Each folding arm of a small quadcopter turns in a fork that is open at the top; this part closes the fork and holds the arm's upper bearing. Take the pivot axis as origin, the body toward −x and the fork's rim as z 0 (mm): the fork has 1.05 walls, which stop at x −15 on the +y side and x −6 on the −y side to let the arm swing, is 16 wide at its rounded tip at x 8.3 and widens by 0.116 per mm toward the body, and has stops inside its walls that leave gaps at x −27.08 to −21.92 on the +y side and −17.08 to −11.92 on the −y side. The arm has a 5.0 bore with its top at z −0.15, and below it the fork has a 5.0 socket with its floor at z −7.1, through which a 1.7 tapping screw comes up by 4.8. The body's side crosses the x axis at −25.6, at 60° to it and farther back at +y. There the upper shell leaves 1.35 above the rim and juts out by 1.3, a 20 N knock puts 0.92 N·m into the pivot, and 200,000 are needed a year.

An upward or downward knock tries to tip the arm out of its fork, so the cover has to act as the fork's upper plate. It is a 1.3 mm plate that follows the fork's outline and fits under the upper shell.

A 4.8 mm pin whole with the plate passes through the arm's 5.0 mm bore and lands on the socket's floor 7.1 mm down. The screw from below bites in a 1.3 mm pilot in this pin and draws the plate onto the rim, with no head on top.

One screw on the axis would let the plate turn or slide. Two keys, 3.2 mm deep and 1.25 mm thick, therefore sit between the stops on the fork's walls. Pin and keys have lead-ins for quick fitting.

Two low arrowheads decorate the top. ABS, moulded in a two-plate tool.

The model, in CadQuery:

```python
"""Hinge cover A. The pivot's axis is x 0, y 0; the fork's rim is at z 27 here."""

import math
import cadquery as cq

WALL, THIN = 1.05, 1.0  # the fork's wall; the upper shell's wall
DRAFT = 0.6
LEAD_IN = 0.4  # chamfer of the pin's end; the keys have 0.3
SEAM = 22.5  # the body's shells part at this height, and the fork's sides draft away from it
PILOT = 1.3
HALF_WIDTH = 27
PIVOT_Y = 49.2
ARM_ANGLE = 60
FORK_TOP = 27
COVER_TOP = 28.3
FORK_TIP, FORK_HALF, FORK_FLARE, FORK_CORNER = 8.3, 8, 0.058, 6.5
UPPER_PIVOT = 4.8
PIVOT_TOP = 19.9
FORK_KEYS, FORK_KEY_DEPTH = {1: (-27, -22), -1: (-17, -12)}, 3.2
KEY_THICK = 1.25


def lean(height, angle=DRAFT):
    return abs(height) * math.tan(math.radians(angle))


def fork_side(side, inset, y):
    """Where the fork's side, so far inside its face, crosses a line along the body, y from the body's middle."""
    along, across = math.sin(math.radians(ARM_ANGLE)), math.cos(math.radians(ARM_ANGLE))
    half = FORK_HALF + FORK_TIP * FORK_FLARE - inset
    x = (y - PIVOT_Y - side * half * across) / (along - side * FORK_FLARE * across)
    return x, side * (half - x * FORK_FLARE)


def fork_plan(inset, root=HALF_WIDTH - THIN):
    tip, half = FORK_TIP - inset, FORK_HALF - inset
    return [fork_side(-1, inset, root + inset), (tip, -half), (tip, half), fork_side(1, inset, root + inset)]


def fork_lug(side, x0, x1, gap):
    """The corners of a lug that lies along the inside of a fork's wall, so far from it."""
    def wall(x):
        return FORK_HALF + (FORK_TIP - x) * FORK_FLARE - WALL
    return [(x, side * (wall(x) - inset)) for x, inset in ((x0, gap), (x1, gap), (x1, KEY_THICK + 0.1), (x0, KEY_THICK + 0.1))]


def make_hinge_cover_a():
    inset = lean(FORK_TOP - SEAM)
    rim = cq.Workplane("XY", origin=(0, 0, FORK_TOP))
    cover = (
        rim.polyline(fork_plan(inset)).close()
        .extrude(COVER_TOP - FORK_TOP)
        .edges("|Z and >X").fillet(FORK_CORNER - inset)
        .faces(">Z").edges("not <X").chamfer(0.7)
    )

    # Two arrowheads, one on the other
    for inset, tip, top in ((1.8, (-1, 0), 0.35), (5, (-15.5, -0.5), 0.7)):
        arrowhead = (
            cq.Workplane("XY", origin=(0, 0, COVER_TOP))
            .polyline([fork_side(-1, inset, HALF_WIDTH + 1.6), tip, fork_side(1, inset, HALF_WIDTH + 1.6)]).close()
            .extrude(top)
        )
        cover = cover.union(arrowhead)

    # The pivot, and two keys between the fork's walls
    pivot = (
        rim.circle(UPPER_PIVOT / 2)
        .extrude(PIVOT_TOP - FORK_TOP, taper=DRAFT)
        .faces("<Z").edges().chamfer(LEAD_IN)
    )
    cover = cover.union(pivot)
    for side, ends in FORK_KEYS.items():
        key = (
            rim.polyline(fork_lug(side, *ends, 0.1)).close()
            .extrude(-FORK_KEY_DEPTH, taper=DRAFT)
            .faces("<Z").edges().chamfer(0.3)
        )
        cover = cover.union(key)

    pilot = rim.circle(PILOT / 2).extrude(PIVOT_TOP - FORK_TOP)
    return cover.cut(pilot)


result = make_hinge_cover_a()
```
